One person must be able to draw the empty dolly under a lifted car while standing beside it. Please design the hand tool for this.

It engages a steel ring fixed to the dolly's end, with its axis vertical, 40 mm inside diameter, 5 mm wall and 12 mm high. The ring's top is 240 mm above the floor. From ring to hand we want at least 900 mm. The pull is up to 600 N, and the tool must go in and out of the ring without anyone bending under the car.

Between uses it lies across the dolly's two end plates, which together span 1,258 mm from outer edge to outer edge, and it should not stick out. Workshop air, dust and wet floors. One per dolly, 1,000 a year.

A single bent rod does the whole job: hook, stem and handle. I use 8 mm S355, bent in one plane with one radius of 12 mm on the centre line, so the wire bender needs one tool. The hook is a 58 mm leg turned back by 135 degrees, and goes up into the 40 mm ring from below. With the hand 750 mm above the floor the stem rises at about 29 degrees, so the leg stands at 74 degrees and passes the ring freely; lowering the rod takes it out again. From above it would go in only with the stem almost flat and the hand at knee height.

The straight stem is 990 mm. With the handle, the reach is about 1.06 m, and the rod still fits within the end plates' span. The handle is a triangle with a 61 mm straight grip. It leaves the bender slightly open, is squeezed shut, and is welded to the stem before zinc plating.

The pull acts 12 mm off the stem's axis at the hook: 600 N x 12 mm / 50 mm³ = 143 MPa. Curvature and direct pull raise that to about 200 MPa inside the bend. That suits an empty dolly, not towing a loaded one.

The model, in CadQuery:

```python
"""Pull rod."""

from math import cos, radians, sin
import cadquery as cq

ROD_D, ROD_R, ROD_L = 8, 12, 990
HOOK_L, HOOK_ANGLE = 58, 135
HANDLE_SIDE, HANDLE_ANGLE, HANDLE_GAP = 50, 45, 3


def rod_runs():
    """From the hook's tip to the handle's end: each straight, and the bend after it (to the left if positive)."""
    a, corner = radians(HANDLE_ANGLE), 90 + HANDLE_ANGLE
    grip = 2 * (HANDLE_SIDE * sin(a) + ROD_R * (1 - 2 * cos(a)))
    return [(HOOK_L, HOOK_ANGLE), (ROD_L, -HANDLE_ANGLE), (HANDLE_SIDE, corner), (grip, corner), (HANDLE_SIDE - HANDLE_GAP, 0)]


path, heading = cq.Workplane("XY"), -HOOK_ANGLE
for length, angle in rod_runs():
    path = path.polarLine(length, heading)
    if angle:
        chord = 2 * ROD_R * sin(radians(abs(angle) / 2))
        along = radians(heading + angle / 2)
        path = path.tangentArcPoint((chord * cos(along), chord * sin(along)), relative=True)
        heading += angle

start = radians(-HOOK_ANGLE)
rod = (
    cq.Workplane(cq.Plane(origin=(0, 0, 0), xDir=(0, 0, 1), normal=(cos(start), sin(start), 0)))
    .circle(ROD_D / 2)
    .sweep(path)
    .faces("%PLANE")
    .edges()
    .chamfer(1)
)

result = rod
```
